- Joins a model glider's two foam wing panels and fixes them to the body.
- Datum: wing screw axis on the centre plane; x aft, z up from the wing's underside.
- Spars: 4 × 4 mm carbon tubes along the underside, roots at x 12, 2 mm off centre, swept aft 3°, dihedral 5°.
- Panel screws, 2.2 mm, from below: x 23, y ±55.3 and x 85, y ±36.1. Each enters a retainer glued into the panel: its boss ends 1.3 mm above the underside, and its plate, 12 mm wide, lies 4 mm above it and at the front reaches over the spar.
- Wing screw: M3, head at z 14.1; wooden bridge at z −4.
- Body's rear slot: 9.6 mm wide, to x 120, z −1.5 to 2.3.
- Lid magnets, 5 × 2 mm: x 32 and 65, faces at z 7.
- Satellite receiver, 18 mm square, at x 46; lead passes down at x 58.
- Load: 16.5 N lift per panel, 194 mm out.
- Outdoors; 10,000 yearly.

The root moment is 16.5 × 0.194 = 3.2 N m, far too much for foam, so the spars end in a stiff channel of glass-filled nylon. Each slides in about 47 mm with 0.05 mm of play a side.

The channel's walls are 9 mm high at the middle and fall outboard with the moment. At the middle the section modulus is about 54 mm³, so the stress is near 59 MPa. Lift presses the spar's root down and its outer part up. The channel therefore has a floor near the centre and a roof outboard. Because floor and roof never overlap, a two-plate mould forms both without slides.

A rear beam and a 1.3 mm deck complete an H, with a window for the lead. The 7 mm post runs from the bridge to the screw head, so tightening squeezes nylon, not foam. A 9 mm tongue hooks into the body's slot. Two round bosses hold the magnets.

The model, in build123d:

```python
"""Girder. The H-shaped girder: a channel that takes both spars, a rear beam, the deck between them, a post for the wing screw and a tongue at the rear. The wing screw's axis is at x = 155 here, so every x is 155 more than in the brief"""

import math
from build123d import *

RIGHT = 1
DRAFT = 0.75
SHUT_OFF = 3
ROOT_RADIUS = 0.4  # of ribs and bosses
MAGNET_D, MAGNET_THICK = 5, 2
CLEARANCE_HOLE = 2.6
DIHEDRAL = 5
SPAR = 4
SPAR_X = 167
SPAR_SWEEP = 3
LID_Z = 7
NOTCH_X = 263.5
GIRDER_FLAT, GIRDER_WALL, GIRDER_DRAFT, BEAM_WIDTH, BEAM_END = 11, 1.3, 1, 10, 6
CHANNEL_PLAY, CHANNEL_HALF, CHANNEL_HEIGHT, CHANNEL_TO = 0.05, 3.5, 9, 49.5  # the front beam is a socket for the spars' roots
BEAMS = [(SPAR_X + SPAR / 2 + CHANNEL_PLAY + BEAM_WIDTH / 2, 56), (237, 40)]  # x at the root, span of the screw; both are swept as the spar is
GIRDER_Z = GIRDER_FLAT * math.tan(math.radians(DIHEDRAL))
TONGUE_WIDTH, TONGUE_END = 9, 274
POST_X, POST_D, POST_FOOT, POST_TOP = 155, 7, -4, 14.1
RETAINER_OFFSET = 1
GPS_X = 201
GPS_LEAD_X = 213
LID_MAGNETS = (187, 220)
SIDE_VIEW = Plane.XZ  # sketches in x and z; its normal points to the left
UP = (Align.CENTER, Align.CENTER, Align.MIN)
DOWN = (Align.CENTER, Align.CENTER, Align.MAX)


def tan(degrees):
    return math.tan(math.radians(degrees))


def bank(side):
    """A wing panel's place in the wing's frame."""
    return Rot(side * DIHEDRAL, 0, 0)


def swept(x, side=RIGHT):
    """A line across a panel, parallel to the spar, that starts near x on the root."""
    return Location((SPAR_X, 0, 0), (0, 0, -side * SPAR_SWEEP)) * Pos(x - SPAR_X, 0, 0)


def retainer_place(beam, side=RIGHT):
    """On a beam's screw; the front retainer reaches over the spar."""
    x, span = beam
    return swept(x, side) * Pos(RETAINER_OFFSET, side * span, 0)


def rounded(corners, radii):
    """A polygon with a radius at each corner."""
    face = Face(Wire.make_polygon(corners))
    for corner, radius in zip(corners, radii):
        if radius:
            face = face.fillet_2d(radius, [face.vertices().sort_by_distance(corner)[0]])
    return face


def block(x_from, x_to, y_from, y_to, z_from, z_to, mode=Mode.ADD):
    """A box between two corners, in the part that is being built."""
    with Locations((x_from, y_from, z_from)):
        Box(x_to - x_from, y_to - y_from, z_to - z_from, align=Align.MIN, mode=mode)


def bar(diameter, z_from, z_to, mode=Mode.ADD):
    """A cylinder on the z axis, in the part that is being built."""
    with Locations((0, 0, z_from)):
        Cylinder(diameter / 2, z_to - z_from, align=UP, mode=mode)


def ring(part, radius, z):
    """The round edges of one radius at one height."""
    return [edge for edge in part.edges().filter_by(GeomType.CIRCLE) if abs(edge.radius - radius) < 0.02 and abs(edge.arc_center.Z - z) < 0.02]


def along_beam(x, section, y_from, y_to):
    """A section of the right side's beam at x, drawn out along it."""
    with BuildPart() as run:
        with BuildSketch(SIDE_VIEW.offset(-y_from)):
            add(section)
        extrude(amount=y_to - y_from, dir=(0, 1, 0))
    return bank(RIGHT) * swept(x) * run.part


def plain_beam(x, span, y_from):
    """A flat strip with a web on its front edge, on which the retainer's plate bears."""
    edge, top, lean = BEAM_WIDTH / 2, SPAR - 0.05, SPAR * tan(GIRDER_DRAFT)
    web = GIRDER_WALL + 0.1 - edge
    corners = [(-edge, 0), (edge, 0), (edge, GIRDER_WALL), (web, GIRDER_WALL), (web - lean, top), (lean - edge, top)]
    return along_beam(x, rounded(corners, (0, 0, 0, ROOT_RADIUS, 0, 0)), y_from, span + BEAM_END)


def girder_middle():
    """Where the channel has a floor and no roof. Its side leans, for the mould's halves shut on it."""
    with BuildPart() as middle:
        with BuildSketch(Plane.YZ):
            lean = 20 * tan(SHUT_OFF + 1)
            Polygon((-10, -20), (GIRDER_FLAT - lean, -20), (GIRDER_FLAT + lean, 20), (-10, 20), align=None)
        extrude(amount=NOTCH_X)
    return middle.part


def channel_groove(narrow, wide):
    """A drafted groove in the channel: as wide as the spar's seat at one height, and open toward the other."""
    half, lean = SPAR / 2 + CHANNEL_PLAY, abs(wide - narrow) * tan(GIRDER_DRAFT)
    corners = [(-half, narrow), (half, narrow), (half + lean, wide), (-half - lean, wide)]
    return along_beam(SPAR_X, Face(Wire.make_polygon(corners if wide > narrow else corners[::-1])), -3, CHANNEL_TO)


def spar_seats():
    """The spar's root lies on the floor in the middle, and under the roof from there on."""
    return channel_groove(0, CHANNEL_HEIGHT + 1) & girder_middle(), channel_groove(SPAR + CHANNEL_PLAY, -3) - girder_middle()


def spar_channel():
    """The front beam's right side, before its grooves: two walls that fall as the bending moment does, and a flange behind them."""
    half, flange, roof = CHANNEL_HALF, BEAMS[0][0] - SPAR_X + BEAM_WIDTH / 2, SPAR + CHANNEL_PLAY + GIRDER_WALL
    top = half - CHANNEL_HEIGHT * tan(GIRDER_DRAFT)
    corners = [(-half, 0), (flange, 0), (flange, GIRDER_WALL), (half, GIRDER_WALL), (top, CHANNEL_HEIGHT), (-top, CHANNEL_HEIGHT)]
    floor = [(-half, -GIRDER_WALL), (half, -GIRDER_WALL), (half, 0), (-half, 0)]
    with BuildPart() as channel:
        add(along_beam(SPAR_X, rounded(corners, (0, 0, 0, ROOT_RADIUS, 0, 0)), -2, CHANNEL_TO))
        add(along_beam(SPAR_X, Face(Wire.make_polygon(floor)), -2, CHANNEL_TO) & girder_middle())
        with BuildSketch(Plane(bank(RIGHT) * swept(SPAR_X) * Plane.YZ.location)):
            Polygon((GIRDER_FLAT + 3, CHANNEL_HEIGHT), (CHANNEL_TO + 1, roof + 0.3), (CHANNEL_TO + 1, CHANNEL_HEIGHT + 1), (GIRDER_FLAT + 3, CHANNEL_HEIGHT + 1), align=None)
        extrude(amount=2 * half, both=True, mode=Mode.SUBTRACT)
        add(channel_groove(roof, CHANNEL_HEIGHT + 1) - girder_middle(), mode=Mode.SUBTRACT)
    return channel.part


top, front, rear = GIRDER_Z + GIRDER_WALL, SPAR_X + SPAR / 2 + 1, BEAMS[1][0] + BEAM_WIDTH / 2
with BuildPart() as girder:
    add(plain_beam(*BEAMS[1], -2))
    block(0, 300, -10, 80, -10, GIRDER_Z, Mode.SUBTRACT)
    add([spar_channel(), plain_beam(*BEAMS[0], CHANNEL_TO)])
    with BuildSketch(Plane.XY.offset(GIRDER_Z)):
        with Locations(((front + rear) / 2, 0)):
            Rectangle(rear - front, 2 * GIRDER_FLAT - 4)
        with Locations(((POST_X + TONGUE_END) / 2 - TONGUE_WIDTH / 4, 0)):
            RectangleRounded(TONGUE_END - POST_X + TONGUE_WIDTH / 2, TONGUE_WIDTH, 3)
        for x, length in ((GPS_X - 1, 11), (GPS_LEAD_X, 5)):
            with Locations((x, 0)):
                RectangleRounded(length, 11, 2, mode=Mode.SUBTRACT)
    extrude(amount=GIRDER_WALL)
    add(spar_seats(), mode=Mode.SUBTRACT)
    for beam in BEAMS:
        with Locations((bank(RIGHT) * retainer_place(beam)).position):
            bar(CLEARANCE_HOLE + 0.1, -3, 3, Mode.SUBTRACT)
    split(bisect_by=Plane.XZ, keep=Keep.BOTTOM)
    mirror(about=Plane.XZ)
    # A rib from the post, and a partition between the spars that ties the channel's walls
    for start, end, foot in ((POST_X, SPAR_X - SPAR / 2 - 0.5, top), (SPAR_X - SPAR / 2 - 0.7, SPAR_X + SPAR / 2 + 0.7, -0.5)):
        with BuildSketch(Plane.XY.offset(foot)):
            with Locations(((start + end) / 2, 0)):
                Rectangle(end - start, 1.2)
        extrude(amount=LID_Z - foot, taper=DRAFT)
    with Locations((POST_X, 0, GIRDER_Z)):
        Cone(POST_D / 2, POST_D / 2 - 0.2, POST_TOP - GIRDER_Z, align=UP)
        Cone(POST_D / 2 - 0.1, POST_D / 2, GIRDER_Z - POST_FOOT, align=DOWN)
    with Locations((POST_X, 0, POST_FOOT)):
        Cone(1.7, 1.9, POST_TOP - POST_FOOT, align=UP, mode=Mode.SUBTRACT)
    with Locations(*((x, 0, 0) for x in LID_MAGNETS)):
        with Locations((0, 0, top)):
            Cone(3.6, 3.5, LID_Z - top, align=UP)
        bar(MAGNET_D + 0.06, LID_Z - MAGNET_THICK, LID_Z + 1, Mode.SUBTRACT)
        bar(MAGNET_D - 0.4, 0, LID_Z - MAGNET_THICK - 1, Mode.SUBTRACT)
    fillet(ring(girder, 3.6, top), ROOT_RADIUS)

result = girder.part
```
